In a micro servo, this gear takes the motor's drive and hands it on, slower, to a larger wheel. It spins at up to 19,000 rpm on a fixed, greased 0.8 mm pin, between a thrust pad at z = 0 and a boss at z = 1.75 mm. The motor's pinion stands 2.9 mm from the pin, from z = 0.95 to 1.75: 10 teeth, module 0.2, 20 degrees, shift +0.4, at 1.7 mN m. The wheel to be driven stands 5.4 mm from the pin, from z = 0 to 0.6: 45 teeth, same module and angle, shift -0.55. Gear teeth under module 0.3 cannot be cut in this shop. Yearly quantity: 200,000.

The centres fix the tooth counts: 29 - 10 = 19 on the wheel and 54 - 45 = 9 on the pinion. The driving pinion sits high and the driven wheel low, so this gear runs with its own wheel on top and its pinion hanging below.

Teeth this fine can't be cut here, so wheel and pinion are one metal injection moulding in 42CrMo4, reamed and hardened. The pinion's shift of +0.55 keeps its 9 teeth free of undercut; 0.31 mm of steel remains between their roots and the bore.

The wheel is 0.6 mm thick. The whole gear is 1.6 mm high, which leaves 0.15 mm of end play. A plain nose 0.1 mm high takes the thrust in place of the tooth ends. The bore is 0.83 mm, 0.03 over the pin. The gate lies in a dimple 0.2 mm deep, so its scar can't rub on the boss.

CAD program (build123d, mm):

```python
"""First gear, drawn upside down: the wheel's face on z = 0 is the one that looks up at the boss, and the nose at z = 1.6 stands on the thrust pad."""

import math
from typing import NamedTuple
from build123d import *

DECK_Z = 14.7
DECK_T = 0.9
PAD_H = 0.1
UNDER_DECK_Z = DECK_Z - DECK_T
MOTOR_SHAFT_L = 2.75
SHORT_PIN_D = 0.8
PIN_PLAY = 0.03


class Teeth(NamedTuple):
    module: float
    count: int
    shift: float
    pressure_angle: float
    addendum: float
    dedendum: float

    @property
    def pitch_r(self):
        return self.module * self.count / 2

    @property
    def tip_r(self):
        return self.pitch_r + self.module * (self.addendum + self.shift)

    @property
    def root_r(self):
        return self.pitch_r - self.module * (self.dedendum - self.shift)


class Gear(NamedTuple):
    wheel: Teeth
    pinion: Teeth
    wheel_face: float
    height: float
    bore: float


BACKLASH = 0.04  # of each mesh; centres 0.04 too close take up 0.03
WHEEL_ADDENDUM, ROOT_CLEARANCE = 1.1, 0.3  # in modules


def stage(module, pinion, wheel, shift, addendum, pressure_angle=20):
    """A pinion and the wheel that it drives, shifted by equal and opposite amounts; the pinion's addendum leaves it a tip land."""
    return (Teeth(module, pinion, shift, pressure_angle, addendum, WHEEL_ADDENDUM + ROOT_CLEARANCE),
            Teeth(module, wheel, -shift, pressure_angle, WHEEL_ADDENDUM, addendum + ROOT_CLEARANCE))


MOTOR_PINION, WHEEL_1 = stage(0.2, 10, 19, 0.4, 0.95)
PINION_1, WHEEL_2 = stage(0.2, 9, 45, 0.55, 0.85)
FACE_1 = 0.6
GEAR_END_PLAY = 0.15
NOSE_H = 0.1
NOSE_STEP = 0.03
BORE_CHAMFER = 0.08
DIMPLE_D, DIMPLE_DEPTH = 0.8, 0.2  # the gate's scar lies sunk in it
GEAR_2_Z = DECK_Z + PAD_H
GEAR_1_TOP_Z = UNDER_DECK_Z + MOTOR_SHAFT_L - GEAR_END_PLAY
GEAR_1 = Gear(WHEEL_1, PINION_1, FACE_1, GEAR_1_TOP_Z - GEAR_2_Z, SHORT_PIN_D + PIN_PLAY)
BASE = (Align.CENTER, Align.CENTER, Align.MIN)


def polar(radius, angle):
    return radius * math.cos(angle), radius * math.sin(angle)


def tooth_outline(teeth):
    """Involute spur teeth with rounded roots; one tooth points along +x."""
    alpha = math.radians(teeth.pressure_angle)
    base_r, step = teeth.pitch_r * math.cos(alpha), 2 * math.pi / teeth.count
    foot_r = max(base_r, teeth.root_r + ROOT_CLEARANCE * teeth.module)

    def half_angle(radius):
        roll = math.acos(min(1, base_r / radius))
        at_pitch = (math.pi / 2 + 2 * teeth.shift * math.tan(alpha) - BACKLASH / teeth.module / 2) / teeth.count
        return at_pitch + math.tan(alpha) - alpha - math.tan(roll) + roll

    radii = (foot_r, (foot_r + teeth.tip_r) / 2, teeth.tip_r)
    with BuildSketch() as outline:
        with BuildLine():
            for middle in (k * step for k in range(teeth.count)):
                rising, falling = ([polar(r, middle + side * half_angle(r)) for r in radii] for side in (-1, 1))
                ThreePointArc(*rising)
                ThreePointArc(rising[-1], polar(teeth.tip_r, middle), falling[-1])
                ThreePointArc(*falling)
                ThreePointArc(falling[0], polar(teeth.root_r, middle + step / 2), polar(foot_r, middle + step - half_angle(foot_r)))
        make_face()
    return outline.sketch


def gate_radius(wheel, bore):
    """A wheel is gated on its flat face, midway between bore and teeth."""
    return (bore / 2 + wheel.root_r) / 2


gear = GEAR_1

with BuildPart() as part:
    extrude(tooth_outline(gear.wheel), amount=gear.wheel_face, dir=(0, 0, 1))
    extrude(tooth_outline(gear.pinion), amount=gear.height - NOSE_H, dir=(0, 0, 1))
    Cylinder(gear.pinion.root_r - NOSE_STEP, gear.height, align=BASE)
    Cylinder(gear.bore / 2, gear.height, align=BASE, mode=Mode.SUBTRACT)
    chamfer(part.edges().filter_by(lambda e: e.is_closed).group_by(Edge.radius)[0], BORE_CHAMFER)
    with Locations((gate_radius(gear.wheel, gear.bore), 0, 0)):
        Cylinder(DIMPLE_D / 2, DIMPLE_DEPTH, align=BASE, mode=Mode.SUBTRACT)

result = part.part
```
